- Four of these hold the upper deck of a serving robot above its base plate.
- The faces they stand between are 110 mm apart and parallel.
- Both plates are 6 mm thick, with a 6.6 mm hole on the support's axis. An M6 × 16 screw comes through each from outside.
- The supports stand at (±104, ±116) mm from the robot's axis.
- Weight of the deck and all above it, with 40 kg of food: about 700 N, or 175 N each.
- A 100 N push 940 mm above the floor adds about 190 N to a support, up or down.
- A rocking castor mount passes 14 mm from the axis of the rear ones.
- Indoors, some damp. 8,000 a year.

Each support carries up to 175 + 190 = 365 N and sets the distance between two plates, so length and square ends matter more than strength. A 20 mm bar of 6061-T6 is sawn, then faced to 110 mm, chamfered, drilled and tapped at both ends.

At the threads about 286 mm² remains, so the load along the post gives 365/286 = 1.3 MPa. The push also bends the posts: each takes 25 N over half its length, 25 × 55 = 1,375 N·mm, and with a section modulus of 779 mm³ that adds 1.8 MPa. The sum is about 3 MPa, where 6061-T6 yields at about 240 MPa. The diameter is there for the seat: a broad ring around the 6.6 mm hole keeps the post upright when the screw is tight. It still leaves 4 mm to the rocking castor mount.

A 16 mm screw through 6 mm of plate reaches 10 mm into the post. The thread is 14 mm deep, so the screw clamps before it bottoms, and the drill runs 4 mm further to give the tap room. Both ends are the same, so the post cannot be fitted upside down.

The part in CadQuery (millimetres):

```python
"""Post."""

import cadquery as cq

PITCH = {3: 0.5, 4: 0.7, 5: 0.8, 6: 1}
TAP_ROOM = 4  # drilled beyond a blind thread
PLATE_Z = 82
PLATE_T = 6
DECK_Z = 198
PLATE_TOP = PLATE_Z + PLATE_T
POST_D, POST_L, POST_CHAMFER, POST_TAP = 20, DECK_Z - PLATE_TOP, 0.5, 14


def tapped_hole(size, thread):
    """A blind thread, downward from z = 0, with its tap drill's hole and point."""
    r, drilled = (size - PITCH[size]) / 2, thread + TAP_ROOM
    return (
        cq.Workplane("XZ")
        .polyline(
            [
                (0, 0),
                (size / 2, 0),
                (size / 2, -thread),
                (r, -thread),
                (r, -drilled),
                (0, -drilled - 0.6 * r),
            ]
        )
        .close()
        .revolve(360, (0, 0), (0, 1))
    )


hole = tapped_hole(6, POST_TAP)

bar = (
    cq.Workplane("XY")
    .circle(POST_D / 2)
    .extrude(POST_L)
    .edges("%CIRCLE")
    .chamfer(POST_CHAMFER)
    .cut(hole.translate((0, 0, POST_L)))
    .cut(hole.rotate((0, 0, 0), (1, 0, 0), 180))
)

result = bar
```
